The swinging leaf of a sheet folder is kept straight front to back by a V-shaped pipe that lies level beneath it. A seat joins each end of the pipe to the leaf.

- Above: the leaf's underside, a 50 mm wide tube with 6 mm corner radii.
- Below: the pipe, 25 mm in diameter. Its end is pressed to a tab 38 mm wide, 4 mm thick and 30 mm long, flush with the pipe's top and slanting 14 degrees to the leaf.
- Between its ends the pipe runs rearward under the machine's bed, whose underside is level with the leaf's. At least 4 mm must stay free between them.
- Pull along the pipe: about 6 kN at the heaviest fold.
- The machine is used in damp rooms.
- Two per machine, 600 a year.

This is a spacer that carries shear. Its thickness sets the gap between pipe and bed, so I take 6 mm flat bar: 2 mm more than the least clearance, for coat and weld distortion. A thicker seat would only move the pull further from the leaf and twist the joint more.

The width is 40 mm. That supports nearly all of the slanting 38 mm tab, and leaves 5 mm on each side, where the leaf's corner is rounded, for a fillet weld.

The length is 70 mm, so the seat reaches past the 30 mm tab and over the part where the pipe opens out to its round section. Two fillets of 4 mm along the sides have about 2.8 × 140 = 390 mm² of throat, and 6 kN puts 15 MPa of shear on them. The pull runs along the middle of the pipe, 6 + 12.5 = 18.5 mm below the leaf, so it also twists the joint with 111 N m. On the fillets' section modulus of 2 × 2.8 × 70² / 6 = 4570 mm³ that adds 24 MPa at their ends, which makes about 29 MPa together. S235 is enough. The seat's two ends are welded across as well, to shut out the damp: the coat can't reach between seat and leaf. The piece is one length of stock bar with two square saw cuts, and has no hole.

The model, in build123d:

```python
"""Truss foot."""

from math import radians, tan
from build123d import *

TRUSS_FOOT = (70, 40, 6)


def flat_section(width, height):
    with BuildSketch() as section:
        Rectangle(width, height)
    return section.sketch


section = flat_section(*TRUSS_FOOT[1:])
length = TRUSS_FOOT[0]
start = (0, 0)
end = (0, 0)

spare = 100
with BuildPart() as stock:
    extrude(Plane.YZ.offset(-spare) * section, amount=length + 2 * spare)
    for x, (mitre, bevel), keep in ((0, start, Keep.TOP), (length, end, Keep.BOTTOM)):
        split(bisect_by=Plane((x, 0, 0), z_dir=(1, -tan(radians(mitre)), -tan(radians(bevel)))), keep=keep)

result = stock.part
```
